A small belt drive under a spinning sensor needs a guard against fingers, with its cover on or lifted. The guard is two equal halves, ten a year. Datum: the middle of the top of the plate above the belt; in mm.

- That plate is 97 long, 66 wide and 6 thick, with M3 threads in each end at y = ±18, 3 below its top.
- Pillars and standoffs reach out to y = ±31.
- The motor's slide lies below, its top at -31, but only from x = 11 to 53. From x = -42.5 to 5 the next plate down has its top at -37.
- The belt is 12 wide with its middle at -23. Its large pulley, 50 across, turns about x = -13.5. Both spans must stay visible for a tension check.
- An encoder at (-40, 0), just under the plate, sends a 3.5 lead out toward +y.
- The halves go on last, from the two ends, with the drive complete.
- Room inside the cover: x = ±54, y = ±39. Each end of the cover has a window 52 wide, from z = -11 to -49.

Since the halves slide on from the ends, each is a U-shaped wall, and down to the slide's top the two share one shape, turned round. I print them in PA12 powder: thin walls with slots, without tooling or support.

The wall is 2 mm thick. Inside it is 62.6 mm wide, which clears the pillars by 0.3 mm at each side. At the motor's end it is 24.4 mm high, with 0.3 mm to the plate above and to the slide below. The halves stop 0.6 mm apart.

The slide covers only the motor's end, though. Round the large pulley a wall of that height would stop 6.3 mm above the next plate, and the pulley's rim runs 8 mm inside the wall's face, where ISO 13857 asks for 20 mm behind such a gap: a fingertip would get in. So the half at that end has its wall carried down 6 mm, to -36.7, and on to x = 9, 0.3 mm under the other half. A floor 2 mm thick at its foot runs from the end wall in to x = -40, over the plate's edge and 0.5 mm short of the pillars.

The brief has equal halves, but at the motor's end so deep a wall would run into the slide. The two therefore differ, five of each a year, and I put that to the lead engineer. The program draws the deep half; a switch in it gives the other.

That still leaves a slot 6 mm wide open from below, between that plate and the slide, with the belt and the pulley's rim just above it. Neither half can bring a floor there past the pillars. I ask the slide's designer for an L of 1 mm steel sheet at each side of the motor, pushed in from the side once the belt is set and held under the slide by the slide's inner screw. One leg lies along the motor, from y = 21.5 to 31; the other reaches in to the middle, from x = 6.5 to 9.5. No gap there is then wider than 3 mm. Neither L is drawn yet, and until both are fitted a fingertip can get in by that slot.

A tab 46 mm wide rises over the plate's end and takes two M3 screws, so nothing else in the drive has to be loosened.

Slots 4 mm wide and 16 mm long, in the end and both sides, show the belt and are too narrow for a finger. A 13 x 7 mm notch in one side passes the encoder's lead. Turned round, the second half has its notch at the opposite corner, where it does no harm.

CAD program (OpenSCAD, mm):

```openscad
// Belt guard. One of two halves that keep fingers from belt and pulleys. They go on from the ends once the belt is set; the origin is the middle of the bearing plate's top.

$fn = 96;
eps = 0.01;

CLEAR_3 = 3.4;  // ISO 273 clearance hole
PLAY = 0.3;  // to the pillars, both plates and the slide, from each half to the middle, and under the other half
SPIN_BEARING = [30, 42, 7, 35];
BEARING_PLATE_T = 6;
SPIGOT_H = 2;
DRIVE_PLATE_R = 4;
BEARING_PLATE_BACK = -35;
BEARING_PLATE_END = 62;
PILLAR_D = 8;
PILLAR_H = 31;
PILLAR_Y = 27;
GUARD_X = (BEARING_PLATE_BACK + BEARING_PLATE_END) / 2;
GUARD_L = (BEARING_PLATE_END - BEARING_PLATE_BACK) / 2;
GUARD_WALL = 2;
GUARD_TAB = 46;
LARGE_END = true;  // the half round the large pulley, turned round in its place; false makes the motor's, which stops above the slide
FOOT_REACH = 9;  // the deep wall runs so far past the middle, under the other half
FLOOR_FROM = 40;  // the floor starts just outside the pillars
GUARD_SCREW_Y = 18;
GUARD_SLOT = [4, 16];  // slots too narrow for a finger show the belt's spans
GUARD_SLOT_AT = 14;
GUARD_NOTCH = [13, 7];  // the notch passes the encoder's lead
SLIDE_STANDOFF = 25;
BELT_W = 12;
PULLEY_FACE = BELT_W + 1;
PULLEY_FLANGE = 1;
SPINDLE_PULLEY = [72, SPIN_BEARING[0], 50, 38, 5];
CODE_D = 40;
CODE_H = 12.5;
READER = [13, 28, 6];  // the encoder's size and air gap, which place the notch for its lead
READER_GAP = 0.2;
READER_X = -(CODE_D + READER[0]) / 2 - READER_GAP;

wide = 2 * (PILLAR_Y + PILLAR_D / 2 + PLAY);
top = -BEARING_PLATE_T - PLAY;
high = SLIDE_STANDOFF - 2 * PLAY;
belt = SPIGOT_H - CODE_H - SPINDLE_PULLEY[4] - PULLEY_FLANGE - PULLEY_FACE / 2;
foot = PLAY - BEARING_PLATE_T - PILLAR_H;  // of the deep wall, just above the next plate down

module rounded_rectangle(l, w, r) {
    offset(r) square([l - 2 * r, w - 2 * r], center = true);
}

module outline() {
    rounded_rectangle(2 * (GUARD_L + GUARD_WALL), wide + 2 * GUARD_WALL, DRIVE_PLATE_R + GUARD_WALL);
}

// what lies beyond x = from
module beyond(from) {
    intersection() {
        children();
        translate([from, -wide]) square([4 * GUARD_L, 2 * wide]);
    }
}

module wall(from, bottom, top) {
    translate([0, 0, bottom])
        linear_extrude(top - bottom)
            beyond(from)
                difference() {
                    outline();
                    rounded_rectangle(2 * GUARD_L, wide, DRIVE_PLATE_R);
                }
}

module slot() {
    for (s = [-1, 1])
        translate([0, s * (GUARD_SLOT[1] - GUARD_SLOT[0]) / 2])
            circle(d = GUARD_SLOT[0]);
}

module guard() {
    difference() {
        union() {
            wall(PLAY, LARGE_END ? foot : top - high, top);
            translate([GUARD_L, -GUARD_TAB / 2, top - eps])
                cube([GUARD_WALL, GUARD_TAB, -top + eps]);
            if (LARGE_END) {
                // the wall carried down, with play under the other half
                wall(-FOOT_REACH, foot, top - high - PLAY);
                // the floor at the end
                translate([0, 0, foot])
                    linear_extrude(GUARD_WALL)
                        beyond(FLOOR_FROM) outline();
            }
        }

        // screw holes and slots in the end
        translate([GUARD_L - eps, 0, 0])
            rotate([90, 0, 90])
                linear_extrude(GUARD_WALL + 2 * eps)
                    for (s = [-1, 1]) {
                        translate([s * GUARD_SCREW_Y, -BEARING_PLATE_T / 2])
                            circle(d = CLEAR_3);
                        translate([s * GUARD_SLOT_AT, belt + GUARD_WALL])
                            hull() slot();
                    }

        // slots in both sides
        translate([GUARD_SLOT_AT, 0, belt + GUARD_WALL])
            rotate([90, 0, 0])
                linear_extrude(2 * wide, center = true)
                    hull() slot();

        // notch for the encoder's lead
        translate([GUARD_X - READER_X - GUARD_NOTCH[0] / 2, -wide / 2 - 2 * GUARD_WALL, top - GUARD_NOTCH[1]])
            cube([GUARD_NOTCH[0], 4 * GUARD_WALL, GUARD_NOTCH[1] + eps]);
    }
}

guard();
```
